The base frame of a 750 kg armature winding machine has four upright legs, each 60 mm square. This rail joins the front and rear legs of one side, once at the top and once at the bottom.

- Datum: rear face of the front leg, on the legs' centre line. The rear leg's front face is at 770 mm.
- The outer side lies flush with the legs' outer faces, because a flat side skin covers both.
- The upper rail's top is flush with the leg tops, and the lower rail's underside with the leg ends.
- A 60 × 60 mm table pad sits on the upper rail, centred at 230 mm. A strut, 60 mm square, stands below it, between the rails. A 12 mm gusset meets the upper rail's outer side at 240 mm.
- Load at 230 mm: a quarter of the machine's weight, 750 × 9.81 / 4 = 1,840 N downward. One rail must be able to carry it alone.
- Dry factory air with enamel dust.
- One design, 240 a year.

The rail has to fill 770 mm between two legs, lie flush with them and carry 1,840 N at 230 mm from one end. I use S235 square tube, 60 × 60 × 4, sawn square to 770 mm and welded to the legs. At 60 mm wide it is flush on both sides, and neither the pad nor the strut overhangs it.

If one rail takes the whole load, the bending moment is 1,840 × 230 × 540 / 770 = 297 N m. The section modulus is about 14.9 cm³, so the stress is 20 MPa. Stiffness and plain welding matter here, and a stronger steel would add neither.

Welding shuts both ends, so the air inside needs a way out as it heats. One 5 mm hole at mid-length does that. It sits at half height in one side wall, where bending stress is nil, and the rail is fitted with it facing inward, clear of the skin. The finished base is powder coated as a whole.

CAD program (FreeCAD, mm):

```python
"""Long rail, drawn standing up: z = 0 is its front end, at the front leg's rear face, and +x faces into the machine."""

import FreeCAD as App
import Part
from FreeCAD import Vector

X = Vector(1, 0, 0)
TUBE, TUBE_WALL, TUBE_R = 60, 4, 6
LEG_YS = (110, 940)


def square_bar(width, length, radius):
    """A square bar up the z axis, its long edges rounded."""
    bar = Part.makeBox(width, width, length, Vector(-width / 2, -width / 2, 0))
    long_edges = [e for e in bar.Edges if e.BoundBox.ZLength > length / 2]
    return bar.makeFillet(radius, long_edges)


def square_tube(length):
    outside = square_bar(TUBE, length, TUBE_R)
    inside = square_bar(TUBE - 2 * TUBE_WALL, length, TUBE_R - TUBE_WALL)
    return outside.cut(inside)


length = LEG_YS[1] - LEG_YS[0] - TUBE

tube = square_tube(length)
vent = Part.makeCylinder(5 / 2, TUBE, Vector(0, 0, length / 2), X)  # lets the air out while it is welded

result = tube.cut(vent)
Part.show(result)
```
